Two of these, one a side, carry a trolley's pull-out basket. Measure x from the plane touching two 19 mm posts, toward the basket, and y from midway between the posts, which stand at y = ±175. The basket's side is a 4 mm wire centred at x = 4.7; wires of the same size cross at y = ±167. Lugs 3 mm thick and 12 long sit at the side wire's mid-height, from x = 6.4 to 13.9, centred at y = ±98.4. Another rod starts at x = 18.5.

The full basket weighs 5.6 kg. It must draw 150 mm toward -y with under 25 N at a friction of 0.25, lie level, stay shut on a 15 degree slope, and stop against 40 N a side. No straight pull may free it, but hands must be able to lift it out. We need 60,000 of each hand yearly.

A channel carries the wire on its lower flange and guides it with its web, 1.5 mm away. It is 14 x 14 mm in 1.2 mm S235, from a progressive die that also folds the stops, so nothing is added.

The front stop is a tongue 6.4 mm high. It meets the back lug after 172 mm, with the basket's centre still 8 mm inside the rail's end. At 40 N its root carries 40 x 2.6 / 1.2 mm³, about 90 MPa.

Inside, the channel is 11.6 mm high, so the wire can rise 7.6 mm and clear that tongue. A second tongue hangs 6.2 mm from the upper flange. The tips overlap 1 mm, so a straight pull can't pass both; the 14.8 mm between them leaves room for a 12 mm lug, so hands can lift and lower the basket through.

At the back, a 1 mm hump with 15 degree ramps holds the basket shut to 22 degrees and opens at 22 N. Behind it the strip turns up as the back stop.

The model, in OpenSCAD:

```openscad
// Rail. The left one. The back of the web lies on x = 0, the channel opens to +x, and the front end is at -y.

$fn = 96;

RAIL_L = 360;
RAIL_H = 14;
RAIL_W = 14;
RAIL_T = 1.2;
RAIL_R = 1.2;
RAIL_END_R = 2;
TAB_Y = -82;
TAB_W = 5;
TAB_RELIEF = 1.4;
TAB_NOTCH = 9.5;
STAGGER = 16;  // the upper notch lies ahead of the lower one, not opposite, so that a lug can be lowered between their tongues
FRONT_STOP = [[90, 5.2]];
UPPER_STOP = [[90, 5]];  // their tips overlap in height
BACK_Y = 158;
BACK_STOP = [[15, 3.5], [-30, 6], [100, 8]];  // a hump 1 high keeps the basket shut against the upturned end
UPPER_Y = TAB_Y - STAGGER;
eps = 0.01;

function polar(length, angle) = length * [cos(angle), sin(angle)];

function reversed(points) = [for (i = [len(points) - 1 : -1 : 0]) points[i]];

// One face of a folded strip, at a signed distance to the left of its centreline.
function strip_face(folds, distance, at, way = 0, i = 0) =
    i == len(folds)
        ? [at + polar(distance, way + 90)]
        : let (
              angle = folds[i][0],
              straight = folds[i][1],
              radius = sign(angle) * (RAIL_R + RAIL_T / 2),
              centre = at + polar(radius, way + 90),
              steps = $fn / 4,
              next_way = way + angle,
              next_at = centre + polar(radius, next_way - 90) + polar(straight, next_way)
          )
          concat(
              [for (k = [0 : steps]) centre + polar(radius - distance, way + angle * k / steps - 90)],
              strip_face(folds, distance, next_at, next_way, i + 1)
          );

// A strip of the lower flange's free edge that runs backward from y = root and folds into the channel.
module tongue(root, folds) {
    at = [root, (RAIL_T - RAIL_H) / 2];
    translate([RAIL_W - TAB_W, 0, 0])
        rotate([90, 0, 90])
            linear_extrude(TAB_W)
                polygon(concat(
                    [[root - eps, -RAIL_H / 2]],
                    strip_face(folds, -RAIL_T / 2, at),
                    reversed(strip_face(folds, RAIL_T / 2, at)),
                    [[root - eps, RAIL_T - RAIL_H / 2]]
                ));
}

module rounded(r) {
    offset(r = r) offset(delta = -r) children();
}

module channel() {
    translate([RAIL_T, RAIL_T - RAIL_H / 2])
        rounded(RAIL_R)
            square([2 * RAIL_W, RAIL_H - 2 * RAIL_T]);
}

module rail() {
    intersection() {
        rotate([90, 0, 0])
            linear_extrude(RAIL_L + 2 * eps, center = true)
                difference() {
                    translate([0, -RAIL_H / 2])
                        rounded(RAIL_R + RAIL_T)
                            square([2 * RAIL_W, RAIL_H]);
                    channel();
                }
        // rounded ends of the flanges
        linear_extrude(2 * RAIL_H, center = true)
            translate([-RAIL_W, -RAIL_L / 2])
                rounded(RAIL_END_R)
                    square([2 * RAIL_W, RAIL_L]);
    }
}

// notch and relief round a tongue
module notch(root, length, way) {
    translate([RAIL_W - TAB_W - TAB_RELIEF, root, way > 0 ? 0 : -RAIL_H])
        linear_extrude(RAIL_H)
            polygon([
                [0, -TAB_RELIEF],
                [TAB_RELIEF, -TAB_RELIEF],
                [TAB_RELIEF, 0],
                [RAIL_W, 0],
                [RAIL_W, length],
                [0, length],
            ]);
}

union() {
    difference() {
        rail();
        notch(UPPER_Y, TAB_NOTCH, 1);
        notch(TAB_Y, TAB_NOTCH, -1);
        notch(BACK_Y, RAIL_L, -1);
    }
    mirror([0, 0, 1]) tongue(UPPER_Y, UPPER_STOP);
    tongue(TAB_Y, FRONT_STOP);
    tongue(BACK_Y, BACK_STOP);
}
```
